This is the housing of a hand-operated lathe chuck. Heights are in mm from its rear face, radii from its axis.

- Adapter: spigot 206 across, 4.5 high; three M12 bolts on a 226 circle.
- Three jaws at 120°, 27.97 wide, sliding radially. Side grooves 11 high, centred at height 71.5, leave a 17.5 web. Teeth reach down to 54.5.
- Scroll ring: bore 124, outside 198, heights 38 to 58.9, fitted from the rear; play 0.05 at most.
- Three pinions midway between jaws, axes at height 29: head 37.95 across at radii 104 to 123, pilot 14.95 from radius 50.
- Their M8 retaining screws: 43 long, from the rear, 113 along and 17.5 beside each pinion axis.
- Cover: 199.6 across, seated at height 18, three M8 x 20 on a 105 circle.
- Pressed oiler, 10 x 12, feeding the scroll's bore.
- 70 mm bar passes through.
- Overload: 26.3 kN outward per jaw at height 120, reacted at 56.7, with 68 of jaw guided.
- 3,000 a year.

The shape is a thick cup with a hub, so I sand cast it in grey iron, then turn, mill, bore and grind it. A 250 mm diameter leaves 6 mm of iron outside the M12 holes. The hub has an 82 mm bore for the bar, and its 21 mm wall has room for the pilot bores and the cover screws.

Ribs in the 28 mm slots carry the jaws' tipping. The overload is 26.3 kN × 63 mm = 1.66 kN m, or 37 kN at each end of the guide. At the worst end each rib sees about 1.1 kN per mm, 2.5 mm from its root. With 11 mm of height that bends it to some 135 MPa, under the roughly 200 MPa of grey iron.

The slots are open at both ends for the T-slot cutter and the wheel. The retaining screws' holes are drilled before the pinion seats cross them, so the drill stays in solid iron. Hub and recess are finished in one chucking, after the milling and boring, to keep them concentric.

The model, in FreeCAD:

```python
"""Body."""

from math import cos, radians, sin, tan
import FreeCAD as App
import Part
from FreeCAD import Vector

BODY_D, BODY_H, BORE_D = 250, 80, 82
RIM_CHAMFER, BORE_CHAMFER, EDGE = 1.5, 2, 0.5
JAW_ANGLES = (-90, 30, 150)
PINION_ANGLES = [a + 60 for a in JAW_ANGLES]  # midway between the jaws
RECESS_D, RECESS_H = 206, 5  # K11-250 short cylindrical mount, H7
MOUNT_PCD, MOUNT_M, MOUNT_DEEP, MOUNT_ANGLE = 226, 12, 22, 0  # K11-250 mount, 3 x M12
CAVITY_D, WALL_Z = 200, 59  # room for the scroll, up to the front wall
GUIDE_FIT = 0.03
HUB_FIT = 0.03
JOURNAL_D, HUB_Z = 124, 18  # the scroll's journal, which is ground to suit its hub, and the hub's free end
HUB_D = JOURNAL_D - HUB_FIT
SLOT_W = 28
RIB_GAP, GUIDE_Z, GUIDE_H = 19, 71.5, 11  # ribs in the slot walls run in grooves in the jaws
RIB_LOW, RIB_HIGH = GUIDE_Z - (GUIDE_H - GUIDE_FIT) / 2, GUIDE_Z + (GUIDE_H - GUIDE_FIT) / 2
DOT_R, DOT_AT, DOT_PITCH = 1.2, 106, 6  # one, two or three dots pair each jaw with its slot
SLOT_Z = 54  # floor of the slots, whose walls guide the jaws above and below the ribs
TAP_DRILL = {8: 6.8, 12: 10.2}
DRILL_POINT, TAP_RUNOUT, REAM_RUNOUT = 140, 5, 1  # blind holes are drilled deeper than tapped or reamed
OILER_D = 10
OILER_R = 61.5
OILER_ANGLE = 210
OILER_H = 12
OILER_SEAT, OILER_DRILL, OILWAY_D, OILWAY_Z = OILER_H + 0.5, 9.8, 4, WALL_Z - 1
PINION_Z = 29
HEAD_D = 38
HEAD_SEAT = (BODY_D - CAVITY_D) / 2 + 4  # bored through the rim
PILOT_D = 15
PILOT_SEAT = 48.5
PILOT_DRILL = 14.5
GROOVE_AT = 113
KEEP_M = 8
KEEP_THREAD = 11.5
KEEP_LONG = 43
KEEP_SIDE = 17.5
KEEP_SINK_D = 11
KEEP_SINK = 3.5
KEEP_TAPPED, KEEP_DRILLED = KEEP_SINK + KEEP_THREAD + 2, KEEP_SINK + KEEP_LONG + 1
SCREW_M = 8
SCREW_PCD = 105
SCREW_DEEP = 19
ORIGIN, X_AXIS, Y_AXIS, Z_AXIS = Vector(0, 0, 0), Vector(1, 0, 0), Vector(0, 1, 0), Vector(0, 0, 1)


def polar(radius, angle):
    return radius * cos(radians(angle)), radius * sin(radians(angle))


def face(points):
    return Part.Face(Part.makePolygon(points + points[:1]))


def turned(points):
    """Revolves a half section of (radius, height) points about Z."""
    return face([Vector(r, 0, z) for r, z in points]).revolve(ORIGIN, Z_AXIS, 360)


def pointed(drill, deep):
    """A plain drilled hole along +Z, with the drill's point."""
    point = drill / 2 / tan(radians(DRILL_POINT / 2))
    return turned([(0, 0), (drill / 2, 0), (drill / 2, deep), (0, deep + point)])


def drilled(d, deep, drill, drill_deep):
    """A tapped or reamed hole along +Z, with the rest of its drilling and the drill's point."""
    return pointed(drill, drill_deep).fuse(Part.makeCylinder(d / 2, deep))


def dots(number):
    """A row of marks along X, sunk into the face at z = 0."""
    return Part.makeCompound([
        Part.makeCone(0, DOT_R, DOT_R, Vector(DOT_AT + i * DOT_PITCH, 0, -DOT_R)) for i in range(number)
    ])


def body_section():
    rim, bore, recess, cavity, hub = BODY_D / 2, BORE_D / 2, RECESS_D / 2, CAVITY_D / 2, HUB_D / 2
    return [(bore + BORE_CHAMFER, BODY_H), (rim - RIM_CHAMFER, BODY_H), (rim, BODY_H - RIM_CHAMFER),
            (rim, RIM_CHAMFER), (rim - RIM_CHAMFER, 0), (recess + EDGE, 0), (recess, EDGE), (recess, RECESS_H),
            (cavity, RECESS_H), (cavity, WALL_Z), (hub, WALL_Z), (hub, HUB_Z + EDGE), (hub - EDGE, HUB_Z),
            (bore, HUB_Z), (bore, BODY_H - BORE_CHAMFER)]


slot, rib = SLOT_W / 2, RIB_GAP / 2
wall = [(slot, SLOT_Z), (slot, RIB_LOW), (rib, RIB_LOW), (rib, RIB_HIGH), (slot, RIB_HIGH),
        (slot, BODY_H - EDGE), (slot + EDGE, BODY_H)]
seat_deep = BODY_D / 2 - PILOT_SEAT
body = turned(body_section()).rotated(ORIGIN, Z_AXIS, JAW_ANGLES[0])  # puts the seam in a slot

# jaw guides
outline = wall + [(-y, z) for y, z in reversed(wall)]
guide = face([Vector(0, y, z) for y, z in outline]).extrude(Vector(BODY_D, 0, 0))
for number, angle in enumerate(JAW_ANGLES, 1):
    body = body.cut(guide.rotated(ORIGIN, Z_AXIS, angle))
    body = body.cut(dots(number).translated(Vector(0, 0, SLOT_Z)).rotated(ORIGIN, Z_AXIS, angle))

# pinion seats and retaining screw holes
seat = (
    drilled(PILOT_D, seat_deep, PILOT_DRILL, seat_deep + REAM_RUNOUT)
    .fuse(Part.makeCylinder(HEAD_D / 2, HEAD_SEAT + 1, Vector(0, 0, -1)))  # starts 1 mm clear of the rim
    .rotated(ORIGIN, Y_AXIS, -90)
    .translated(Vector(BODY_D / 2, 0, PINION_Z))
)
keep = (
    drilled(KEEP_M, KEEP_TAPPED, TAP_DRILL[KEEP_M], KEEP_DRILLED)
    .fuse(Part.makeCylinder(KEEP_SINK_D / 2, KEEP_SINK))
    .translated(Vector(GROOVE_AT, KEEP_SIDE, 0))
)
for angle in PINION_ANGLES:
    body = body.cut(seat.rotated(ORIGIN, Z_AXIS, angle))
    body = body.cut(keep.rotated(ORIGIN, Z_AXIS, angle))

# mounting holes
mount = drilled(MOUNT_M, MOUNT_DEEP, TAP_DRILL[MOUNT_M], MOUNT_DEEP + TAP_RUNOUT)
for i in range(3):
    body = body.cut(mount.translated(Vector(*polar(MOUNT_PCD / 2, MOUNT_ANGLE + i * 120), 0)))

# cover screw holes
screw = drilled(SCREW_M, SCREW_DEEP, TAP_DRILL[SCREW_M], SCREW_DEEP + TAP_RUNOUT)
for angle in JAW_ANGLES:
    body = body.cut(screw.translated(Vector(*polar(SCREW_PCD / 2, angle), HUB_Z)))

# oiler seat and oilway
for tool in (
    drilled(OILER_D, OILER_SEAT, OILER_DRILL, OILER_SEAT + REAM_RUNOUT),
    Part.makeCone(OILER_D / 2 + EDGE, OILER_D / 2, EDGE),
    pointed(OILWAY_D, BODY_H - OILWAY_Z),
):
    tool = tool.rotated(ORIGIN, X_AXIS, 180).translated(Vector(OILER_R, 0, BODY_H))
    body = body.cut(tool.rotated(ORIGIN, Z_AXIS, OILER_ANGLE))

result = body.removeSplitter()
Part.show(result)
```
